- Front bumper of a round floor robot: it turns a knock into a switch signal. 100,000 a year.
- Datum: robot's centre on the floor, y forward, angles from the right.
- It continues the rear shell's skin: radius 175 at height 20, leaning in 1°, up to 79. The shell starts at y −10.
- Stroke 3.5 back and 2.05 sideways. Fixed lid: radius 162, from height 77 up.
- Chassis seats: 45° V notches facing outward at x ±163 to ±165.7, y −3.5 to 2, heights 21.5 to 40.
- Two switch levers, tips at radius 171, angles 35° and 145°, height 70; they trip 0.7 further in.
- A rim ring, outer radius 179, 25° to 155°, sits below height 21 on six 2.2 screws, radius 175.4, at 30, 50, 70, 110, 130 and 150°.
- Sensor windows: 14 × 35 at 13° and 167°, height 50; 43 × 15 in front, height 57.
- Blow: 0.16 J. Two springs push it forward at x ±47, height 42.

The bumper must move freely, return to the middle and survive daily knocks. ABS is tough enough, and moulding gives skin, hooks and windows in one piece with a 2 mm wall.

The top lip's inner edge has a radius of 164.8 mm, centred 2 mm forward. That leaves 4.8 mm to the lid in front for the 3.5 mm stroke, and 2.8 mm at the flanks, where the hooks give 3.5 / 2 + 0.3 mm play = 2.05 mm. With a radius of 164 mm, the lip would strike the lid just before the hooks reach the bottom of their seats. The lid can also sit 0.3 mm off centre, and mouldings this wide vary by about as much; the edge leaves about 0.7 mm for both. From height 74 up, the hooks' tips are cut back to the same edge, because their draft would bring them in to x ±164.2 there, and within about 0.1 mm of the lid when a flank is struck. Each end carries a hook with a 45° V tip, which slides along its seat when a flank is struck and centres again.

The inner face stands about 1 mm clear of the switch levers. At 35° a full stroke moves it 3.5 × sin 35° = 2 mm inward, enough to trip them.

The foot swells to a 179 mm radius to meet the rim. It is hollow behind a 2 mm wall, with six screw bosses left standing. The hollow runs on into the ramps at its two ends, each about 5° long, 2 mm behind their faces: solid, they would be up to 6 mm thick and sink on the visible face. The side windows are cored straight along x, so their slides pull sideways.

The part in OpenSCAD (millimetres):

```openscad
// Bumper.

$fn = 96;
RING_FN = 360;  // for the large radii
eps = 0.01;

THIN = 2.0;
DRAFT = 1.0;
RIB_DRAFT = 0.6;
CORNER_R = 1;
SMALL_PILOT = 1.75;
SMALL_BOSS = 5.0;
BODY_R = 175;
SKIRT_Z = 20;
RIM_Z = 79;
DECK_Z = 77;
LID_R = 162;
BUMPER_Z = 21;
BUMPER_END_Y = -4;
LIP_R = 164.8;
LIP_SHIFT = 2;
RIDGE_R = 179;
RIDGE_Z = 34;
RIDGE_FROM = 20;
RIDGE_FULL = 25;
FRONT_WINDOW_Z = 57;
FRONT_WINDOW = [43, 15];
SIDE_WINDOW_ANGLE = 13;
SIDE_WINDOW_Z = 50;
SIDE_WINDOW = [14, 35];
LOWER_RIM_R = 169;
RIM_SCREW_R = 175.4;
RIM_SCREW_ANGLES = [30, 50, 70, 110, 130, 150];
HOOK_X = 165;
HOOK_Y = [0, 2];
HOOK_Z = 21.5;
HOOK_TRIM_Z = 74;  // from here up, the hooks' tips end at the lip's edge

lip_z = DECK_Z + 0.2;

function lean(height, angle = RIB_DRAFT) = height * tan(angle);

// The body's radius at that height.
function skin(z) = BODY_R - lean(z - SKIRT_Z, DRAFT);

function polar(r, angle) = [r * cos(angle), r * sin(angle)];

function unit(v) = v / norm(v);

// The arc that rounds corner b between a and c.
function rounded(a, b, c, r, steps = 10) =
    let (
        u = unit(a - b),
        v = unit(c - b),
        half = acos(u * v) / 2,
        middle = b + unit(u + v) * r / sin(half),
        first = b + u * r / tan(half) - middle,
        last = b + v * r / tan(half) - middle,
        from = atan2(first[1], first[0]),
        sweep = sign(cross(first, last)) * (180 - 2 * half)
    )
    [for (i = [0:steps]) middle + polar(r, from + sweep * i / steps)];

// A place on the side wall: x along it, y up it, z out of it.
module on_skin(angle, z) {
    rotate([0, 0, angle + 90])
        translate([0, -skin(z), z])
            rotate([90 - DRAFT, 0, 0])
                children();
}

module at_rim_screws() {
    for (a = RIM_SCREW_ANGLES)
        translate(polar(RIM_SCREW_R, a))
            children();
}

// Extrudes a convex outline, true to size at the first z and narrowing by the taper toward the second.
module drafted(zs, taper = DRAFT) {
    hull() {
        translate([0, 0, zs[0] - eps])
            linear_extrude(eps)
                children();
        translate([0, 0, zs[1]])
            linear_extrude(eps)
                offset(delta = -lean(zs[1] - zs[0], taper))
                    children();
    }
}

// Revolves a profile of [r, z] about z; rounds: [corner's number, radius].
module turned(profile, rounds = [], angles = [0, 180]) {
    n = len(profile);
    points = [
        for (k = [0:n - 1])
            let (r = [for (q = rounds) if (q[0] == k) q[1]])
            each (len(r) > 0
                ? rounded(profile[(k + n - 1) % n], profile[k], profile[(k + 1) % n], r[0])
                : [profile[k]])
    ];
    rotate([0, 0, angles[0]])
        rotate_extrude(angle = angles[1] - angles[0], $fn = RING_FN)
            polygon(points);
}

// Hole for a thread-forming screw, with a lead-in at the first z.
module pilot(d, zs) {
    lead = zs[0] + 0.4;
    rotate_extrude()
        polygon([
            [0, zs[0] - eps],
            [d / 2 + 0.4, zs[0] - eps],
            [d / 2 + 0.4, zs[0]],
            [d / 2, lead],
            [d / 2 - lean(zs[1] - lead), zs[1]],
            [0, zs[1]]
        ]);
}

module obround(size, grow = 0) {
    r = min(size) / 2;
    reach = [size[0] / 2 - r, size[1] / 2 - r];
    hull()
        for (s = [-1, 1])
            translate(s * reach)
                circle(r + grow);
}

// The room for a window in the side wall, cored at that angle to its normal.
module opening(size, wall, skew = 0) {
    slack = wall * abs(tan(skew));
    translate([0, 0, -wall / 2])
        rotate([0, skew, 0])
            linear_extrude(2 * (wall + 2), center = true)
                obround([size[0] * cos(skew) + slack, size[1]], 0.1);
}

// The half of the ring that the bumper leaves to the shell.
module bumper_end() {
    drafted([BUMPER_Z - 1, RIM_Z + 1], RIB_DRAFT)
        translate([-250, -250])
            square([500, 250 + BUMPER_END_Y + 0.3]);
}

// The part of the ring that carries the ridge, which ramps out at each end; inset: how far behind the ramps' faces.
module ridge_sector(inset = 0) {
    ramp = polar(RIDGE_R, RIDGE_FULL) - polar(BODY_R, RIDGE_FROM);
    inward = inset * unit([-ramp[1], ramp[0]]);
    start = polar(BODY_R, RIDGE_FROM) + inward;
    full = polar(RIDGE_R, RIDGE_FULL) + inward;
    a = start - ramp * 0.4;
    b = full + ramp * 8;
    polygon([a, b, [-b[0], b[1]], [-a[0], a[1]]]);
}

// The bumper's right hook. It ends in a V, along which the spring drives the bumper back to the middle.
module hook_plan() {
    rear = HOOK_Y[0];
    front = HOOK_Y[1];
    shoulder = HOOK_X + (front - rear) / 2;
    polygon([
        [BODY_R, rear],
        [BODY_R, front],
        [shoulder, front],
        [HOOK_X, (front + rear) / 2],
        [shoulder, rear]
    ]);
}

module ridge() {
    intersection() {
        turned([
            [BODY_R - 1, BUMPER_Z],
            [RIDGE_R, BUMPER_Z],
            [RIDGE_R - 0.2, RIDGE_Z - 2],
            [BODY_R - 1, RIDGE_Z + 1]
        ], [[2, 2]]);
        drafted([BUMPER_Z, RIDGE_Z + 2])
            ridge_sector();
    }
}

module hollow() {
    boss_h = RIDGE_Z + 2 - BUMPER_Z;
    boss_r = (SMALL_BOSS - 0.3) / 2;
    difference() {
        intersection() {
            turned([
                [LOWER_RIM_R, BUMPER_Z - eps],
                [RIDGE_R - THIN, BUMPER_Z - eps],
                [RIDGE_R - THIN - 0.2, RIDGE_Z - 3.3],
                [LOWER_RIM_R, RIDGE_Z + 1.5]
            ], [[2, 2 * CORNER_R]]);
            drafted([BUMPER_Z, RIDGE_Z + 2])
                ridge_sector(THIN);  // it runs on into the ramps
        }
        // bosses stay in it
        at_rim_screws()
            translate([0, 0, BUMPER_Z - 2 * eps])
                cylinder(h = boss_h + 2 * eps, r1 = boss_r, r2 = boss_r + lean(boss_h));
    }
}

module ring() {
    difference() {
        turned([
            [skin(BUMPER_Z) - THIN, BUMPER_Z],
            [skin(BUMPER_Z), BUMPER_Z],
            [skin(RIM_Z), RIM_Z],
            [LID_R, RIM_Z],
            [LID_R, lip_z],
            [skin(lip_z) - THIN, lip_z]
        ], [[2, 2.5], [5, 0.8]], [-3, 183]);
        bumper_end();
    }
}

module hooks() {
    intersection() {
        union()
            for (side = [0, 1])
                mirror([side, 0, 0])
                    drafted([HOOK_Z, lip_z + 0.5], -RIB_DRAFT)
                        hook_plan();
        translate([0, 0, HOOK_Z])
            cylinder(h = RIM_Z - HOOK_Z, r1 = skin(HOOK_Z) - 1, r2 = skin(RIM_Z) - 1.4);
    }
}

module bumper() {
    difference() {
        union() {
            ring();
            ridge();
            hooks();
        }
        hollow();
        at_rim_screws()
            pilot(SMALL_PILOT, [BUMPER_Z, BUMPER_Z + 9]);

        // the lip's edge, clear of the lid, and the hooks' tips with it
        translate([0, LIP_SHIFT, HOOK_TRIM_Z])
            cylinder(h = RIM_Z - HOOK_TRIM_Z + 1, r = LIP_R, $fn = RING_FN);

        on_skin(SIDE_WINDOW_ANGLE, SIDE_WINDOW_Z)
            opening(SIDE_WINDOW, THIN, -SIDE_WINDOW_ANGLE);
        on_skin(180 - SIDE_WINDOW_ANGLE, SIDE_WINDOW_Z)
            opening(SIDE_WINDOW, THIN, SIDE_WINDOW_ANGLE);
        on_skin(90, FRONT_WINDOW_Z)
            opening(FRONT_WINDOW, THIN);
    }
}

bumper();
```
